Under each powered drawer of a robot, a gear motor must be held on a flat shelf with its shaft level, 14 mm above the shelf, where the pinion meets a rack. A 1 mm adjusting shim lies beneath your part. The gearbox is 37 mm across, its centre 7 mm above the shaft; it has a 12 mm boss round the shaft and M3 threads on a 31 mm circle about its own centre, at 30 degrees above and below level. The shelf has two holes for M4 screws from below, 42 mm apart and 13 mm behind the motor's face, one each side of the gearbox. The drawer's carriage passes 43 mm above the shelf. The rack pushes with up to 50 N, 24 mm above the shelf. 300 a year.

A folded angle does this: a web for the motor's face and a foot on the shelf. The awkward part is the gearbox. Its lowest point is only 1.5 mm above the foot's underside, and the sheet is 2 mm thick. So the middle of the foot is cut away over 24 mm, and the gearbox hangs between two feet.

The load is small. 50 N at 24 mm is 1.2 N m, which the screws, 42 mm apart, take as 29 N each. Steel 2 mm thick is enough and holds clinch nuts well. Those nuts matter, because a loose nut beside the gearbox would be hard to hold.

The web is 35 mm high, so it stays clear of the carriage with the shim in place. A 12.3 mm hole centres the gearbox by its boss, and four 3.4 mm holes take its screws. With the shim, every height on the web is 1 mm less than from the shelf. It is 56 mm long, laser cut, folded, tumbled and zinc plated.

The model, in CadQuery:

```python
"""Motor bracket."""

import math
import cadquery as cq

BRACKET_T = 2
BRACKET_FOOT = 20
SHIM_T = 1
PINION_Z = 14
MOTOR_D = 37
MOTOR_OFFSET = 7
MOTOR_RING = 31
MOTOR_FOOT_HOLES = [(-21, 13), (21, 13)]
CLEAR = {3: 3.4, 4: 4.5, 5: 5.5, 6: 6.6, 8: 9}  # clearance holes
CLINCH_HOLE = 5.4


def polar(radius, angles):
    return [(radius * math.cos(math.radians(a)), radius * math.sin(math.radians(a))) for a in angles]


def shifted(points, x=0.0, y=0.0):
    return [(a + x, b + y) for a, b in points]


MOTOR_HOLES = shifted(polar(MOTOR_RING / 2, (30, 150, 210, 330)), 0, PINION_Z + MOTOR_OFFSET)


def angle(height, foot, length, thickness=BRACKET_T):
    """An angle along x: its web's inner face on y = 0, its foot toward +y on z = 0."""
    return (
        cq.Workplane("YZ", origin=(-length / 2, 0, 0))
        .polyline([
            (-thickness, 0), (foot, 0), (foot, thickness),
            (0, thickness), (0, height), (-thickness, height),
        ])
        .close()
        .extrude(length)
        .edges(cq.selectors.NearestToPointSelector((0, 0, thickness)))
        .fillet(thickness)
        .edges(cq.selectors.NearestToPointSelector((0, -thickness, 0)))
        .fillet(2 * thickness)
    )


MOTOR_BRACKET_L, MOTOR_BRACKET_FOOT = MOTOR_D + 19, BRACKET_FOOT + 2

web = cq.Workplane("XZ", origin=(0, -BRACKET_T, 0))
foot = cq.Workplane("XY", origin=(0, 0, BRACKET_T))

bracket = (
    angle(PINION_Z + MOTOR_OFFSET + 14, MOTOR_BRACKET_FOOT, MOTOR_BRACKET_L)
    # the gearbox hangs between the feet
    .cut(cq.Workplane("XY").box(24, 2 * BRACKET_FOOT, 9).translate((0, BRACKET_FOOT / 2, 0)))
    .copyWorkplane(web)
    .pushPoints([(0, PINION_Z - SHIM_T)])
    .hole(12.3)  # pilot for the gearbox's boss
    .copyWorkplane(web)
    .pushPoints(shifted(MOTOR_HOLES, 0, -SHIM_T))
    .hole(CLEAR[3])
    .copyWorkplane(foot)
    .pushPoints(MOTOR_FOOT_HOLES)
    .hole(CLINCH_HOLE)
)

result = bracket
```
